At the tail of a quadcopter this part carries the video antenna, which is 160 long and weighs 13 g. In a tumble the antenna is struck, and the holder should yield and spring back. Datum: midway between the two rear posts, on the deck; y rearward, z up; mm.

- Posts: 5 in diameter, 24 high, at x = ±10. The holder is fitted from above and takes no screws.
- A plate 2.5 thick then closes over it at z = 24. Its notch is 14.4 wide, from y = -4 to the rear edge at y = 7.5.
- The antenna's axis passes through (0, 3.4, 26.5) and leans back 30 degrees.
- Its SMA socket has an 8 hexagon and a 1/4-36 thread, and must not turn when the antenna is screwed on.
- A 2.5 cable reaches the socket from the front.
- A transmitter fills the space ahead of y = -16.
- 10,000 a year.

Yielding in a tumble calls for an elastomer, and 10,000 a year pay for a mould, so the holder is injection moulded in TPU.

Two jaws, 4.8 mm wide and open to the sides, squeeze the 5 mm posts; a 0.6 mm flare below starts them. The body fills the 24 mm between deck and plate, so the plate shuts it in. Only a 13.8 mm neck passes the notch.

The mast leans back 30 degrees. A six-sided tunnel, 8.3 mm across flats at its upper end, keeps the socket from turning under a 3 mm end wall with a 6.6 mm hole. The cable enters below the plate, through the open front of the body, and runs up the tunnel; above the plate a channel leaves the mast's front open.

Two ribs, each 2.4 mm thick, stiffen the mast from behind, with a pocket between them instead of a solid block. Tunnel, channel and pocket each need a slide in the mould. Tunnel and pocket have draft; the channel as drawn has none, and its walls need 1 degree, opening to the front, before the mould is made. Slight sink marks are likely at the foot of the mast and beside the jaws.

The model, in build123d:

```python
"""Tail holder. It is drawn where it stands in the aircraft: the brief's datum lies at (0, 106, 20). Its two jaws open sideways and slide down the standoffs; the top plate shuts it in."""

import math
from build123d import *

ARM_T = 8
UPPER_T = 4
FOOT_T = ARM_T
TOP_T = 2.5
SHORT_POST, POST_D = 24, 5
Z_ARM = FOOT_T
Z_DECK = Z_ARM + ARM_T
Z_BAY = Z_DECK + UPPER_T
Z_TOP = Z_BAY + SHORT_POST
Z_ROOF = Z_TOP + TOP_T
TAIL_POST = (10, 106)
NOTCH_W, NOTCH_Y, HORN_Y = 14.4, 102, 113.5
MAST_Y, MAST_LEAN, MAST_W, MAST_T, MAST_R, MAST_TOP, MAST_L, MAST_BLEND = 109.4, 30, 15.4, 13, 5, 32, 48, 2
HOLDER_FRONT, HOLDER_W, HOLDER_WALL, HOLDER_PLAY = 95.5, 29, 2, 0.3
JAW_GAP, JAW_R, JAW_LEAD = POST_D - 0.2, POST_D / 2 + HOLDER_WALL, 0.6  # its jaws grip the rear standoffs
TUNNEL_L, TUNNEL_DRAFT, HOLDER_DRAFT = 85, 0.5, 1
CHANNEL = [(2.2, -6, 0), (2.2, 11, 10), (4.6, 18, 6), (4.6, 23.5, 1.2)]  # across, along, radius
GUSSET_W, GUSSET_T = 17.6, 2.4  # over both ribs behind the mast, and each of them
POCKET_LOW, POCKET_HIGH = -18.6, 22
GUSSET = [(TAIL_POST[1], -SHORT_POST - TOP_T, 0), (112.5, -SHORT_POST - TOP_T, 0), (113.5, -24.8, 0), (126.5, 11.5, 3), (120.5, 16.5, 3), (TAIL_POST[1], -8.5, 0)]  # y, above the top plate, radius
PANEL_T = 3
SMA_HOLE = 6.6
SMA_AF = 8
UP = (Align.CENTER, Align.CENTER, Align.MIN)


def outline(corners):
    """A face through corners (x, y, radius)."""
    with BuildSketch() as sketch:
        with BuildLine():
            FilletPolyline([c[:2] for c in corners], radius=[c[2] for c in corners], close=True)
        make_face()
    return sketch.sketch


def both_sides(half):
    return half + [(-x, y, r) for x, y, r in reversed(half)]


def pair(point):
    return [(-point[0], point[1]), point]


def hexagon(across_flats):
    with BuildSketch() as sketch:
        RegularPolygon(across_flats / 2, 6, major_radius=False, rotation=30)
    return sketch.sketch


def polar(radius, angle):
    return radius * math.cos(math.radians(angle)), radius * math.sin(math.radians(angle))


MAST = Plane((0, MAST_Y, Z_ROOF), x_dir=(1, 0, 0), z_dir=(0, *polar(1, 90 - MAST_LEAN)))


def holder_tunnel():
    """The SMA socket slides up it, and its flats hold the socket against turning."""
    panel = MAST.offset(MAST_TOP - PANEL_T)
    with BuildPart() as tunnel:
        extrude(panel * Rotation(0, 0, 30) * hexagon(SMA_AF + HOLDER_PLAY), amount=TUNNEL_L, dir=-MAST.z_dir, taper=-TUNNEL_DRAFT)
        with Locations(panel):
            Cylinder(SMA_HOLE / 2, PANEL_T, align=UP)
    return tunnel.part


def holder_channel(depth):
    """The mast's open front, with a window under the socket."""
    with BuildPart() as channel:
        with BuildSketch(Plane(MAST.origin, x_dir=MAST.x_dir, z_dir=-MAST.y_dir)):
            add(outline(both_sides(CHANNEL)))
        extrude(amount=depth)
    return channel.part


def holder_hollow(front):
    """Between the wings, toward the transmitter"""
    (x, y), wing = TAIL_POST, HOLDER_W / 2 - HOLDER_WALL
    with BuildPart() as hollow:
        for up in (0, SHORT_POST):
            lean = up * math.tan(math.radians(HOLDER_DRAFT))
            with BuildSketch(Plane.XY.offset(Z_BAY + up)):
                add(outline(both_sides([(wing - lean, front, 0), (wing - lean, y - JAW_R, 2), (x - JAW_R - lean, y - JAW_R, 2), (x - JAW_R - lean, y + JAW_R - HOLDER_WALL, 1.5)])))
        loft(ruled=True)
    return hollow.part


def holder_pocket(depth):
    """Between the two ribs behind the mast"""
    with BuildPart() as pocket:
        with BuildSketch(Plane(MAST.from_local_coords((0, MAST_T / 2, POCKET_LOW)), x_dir=-MAST.x_dir, z_dir=MAST.y_dir)):
            RectangleRounded(GUSSET_W - 2 * GUSSET_T, POCKET_HIGH - POCKET_LOW, 1, align=(Align.CENTER, Align.MIN))
        extrude(amount=depth, taper=-HOLDER_DRAFT)
        split(bisect_by=Plane.XZ.offset(-TAIL_POST[1] - JAW_R), keep=Keep.BOTTOM)
    return pocket.part


notch, horn, (x, y) = NOTCH_W / 2 - HOLDER_PLAY, HORN_Y + HOLDER_PLAY, TAIL_POST
with BuildPart() as gusset:
    with BuildSketch(Plane.YZ):
        add(outline([(u, Z_ROOF + v, r) for u, v, r in GUSSET]))
    extrude(amount=GUSSET_W / 2, both=True)
    fillet([e for face in gusset.faces().filter_by(Axis.X) for e in face.edges() if e.center().Z > Z_BAY + 1 and e.center().Y > y + 1], 1)
with BuildPart() as holder:
    with BuildSketch(MAST.offset(MAST_TOP)):
        RectangleRounded(MAST_W, MAST_T, MAST_R)
    extrude(amount=-MAST_L)
    fillet(holder.faces().sort_by(Axis(MAST.origin, MAST.z_dir))[-1].edges(), MAST_BLEND)
    add(gusset.part)
    with BuildSketch(Plane.XY.offset(Z_BAY)):
        add(outline(both_sides([(HOLDER_W / 2, HOLDER_FRONT, 1), (HOLDER_W / 2, y, 0), (x + POST_D / 2, y, 0), (x + POST_D / 2, y + JAW_R, 1.5)])))
    extrude(amount=SHORT_POST)
    with BuildSketch(Plane.XY.offset(Z_TOP)):  # room for the top plate to come down
        add(outline(both_sides([(HOLDER_W, HOLDER_FRONT - 5, 0), (HOLDER_W, horn, 0), (notch, horn, 0), (notch, NOTCH_Y + HOLDER_PLAY, 1.6)])))
    extrude(amount=MAST_TOP, mode=Mode.SUBTRACT)
    for flare, high in ((0, SHORT_POST), (JAW_LEAD, JAW_LEAD)):
        with BuildSketch(Plane.XY.offset(Z_BAY)):
            with Locations(pair((x + POST_D, y))):
                SlotCenterToCenter(2 * POST_D, JAW_GAP + 2 * flare)
        extrude(amount=high, taper=45 * bool(flare), mode=Mode.SUBTRACT)
    add([holder_hollow(HOLDER_FRONT - 5), holder_pocket(2 * MAST_T), holder_tunnel(), holder_channel(MAST_T)], mode=Mode.SUBTRACT)

result = holder.part
```
